Each end of a door closer's forearm turns on an upright pin, and must also tilt a little up and down to forgive errors of height. This part joins the forearm's end to the pin's bush. There are two per closer, 400,000 a year.

- Bush: sintered bronze, 14 mm outside, 10 mm long, to be held firmly.
- Forearm's end: a flat 4 mm thick and up to 16.1 mm high, reaching up to 7 mm past a 4.2 mm cross hole for a 4 mm rivet. The forearm tilts about that rivet.
- At one end the part works between two plates 12 mm apart, with a wall 10 mm behind the pin's axis.
- Load along the forearm: 610 N pushing, 120 N pulling.

A single strip wrapped round the bush makes both the eye and a fork, with no weld. Soft DC01, 1.8 mm thick, is pierced, blanked and wrapped on a multi-slide. The strip is 11.6 mm high, which leaves 0.4 mm between the plates. The eye's outside is 8.7 mm from the axis, so it clears the wall by 1.3 mm.

The eye is curled to 13.8 mm and then reamed to 13.95 in a jig that holds it shut, because a curl alone isn't round enough for a press fit.

The two legs stand 4 mm apart to pinch the forearm's flat. Their rivet holes are 20 mm from the eye's centre, 13 mm from the bush. The forearm's corner swings on a radius of 10.7 mm, so it can tilt without touching. The legs end 6.5 mm past the holes, with rounded corners.

The part in CadQuery (millimetres):

```python
"""Link. A strip wrapped round a bush on z; its two legs point along +x."""

from math import acos, atan2, cos, hypot, sin
import cadquery as cq

LINK_T, LINK_H, LINK_GAP, LINK_BEND, LINK_L, LINK_END, LINK_CORNER = 1.8, 11.6, 4, 1.5, 20, 6.5, 4.5
LINK_EYE, BUSH_SEAT = 13.8, 13.95  # as curled, and as reamed
RIVET_HOLE = 4.2


def link_bend():
    """The angle at which the strip leaves the bush, with one thickness of straight before each leg."""
    reach = LINK_EYE / 2 + LINK_T + LINK_BEND
    return acos((LINK_GAP / 2 + LINK_T + LINK_BEND) / hypot(reach, LINK_T)) - atan2(LINK_T, reach)


a, end = link_bend(), LINK_L + LINK_END


def leaving(radius, along=0):
    """A point on the straight: its distance out from the bush's axis, and along the strip."""
    return (radius * sin(a) + along * cos(a), radius * cos(a) - along * sin(a))


inner, outer = LINK_EYE / 2, LINK_EYE / 2 + LINK_T
leg_in, leg_out = LINK_GAP / 2, LINK_GAP / 2 + LINK_T
leg_start = leaving(outer + LINK_BEND, LINK_T)[0]

link = (
    cq.Workplane("XY")
    .moveTo(end, leg_in)
    .lineTo(leg_start, leg_in)
    .tangentArcPoint(leaving(inner, LINK_T), relative=False)
    .lineTo(*leaving(inner))
    .threePointArc((0, inner), (-inner, 0))
    .lineTo(-outer, 0)
    .threePointArc((0, outer), leaving(outer))
    .lineTo(*leaving(outer, LINK_T))
    .tangentArcPoint((leg_start, leg_out), relative=False)
    .lineTo(end, leg_out)
    .close()
    .extrude(LINK_H / 2, both=True)
    .mirror("XZ", union=True)
    .edges("|Y and >X")
    .fillet(LINK_CORNER)
)
bush_seat = cq.Workplane("XY").circle(BUSH_SEAT / 2).extrude(LINK_H, both=True)
rivet_hole = cq.Workplane("XZ", origin=(LINK_L, 0, 0)).circle(RIVET_HOLE / 2).extrude(LINK_H, both=True)

result = link.cut(bush_seat).cut(rivet_hole)
```
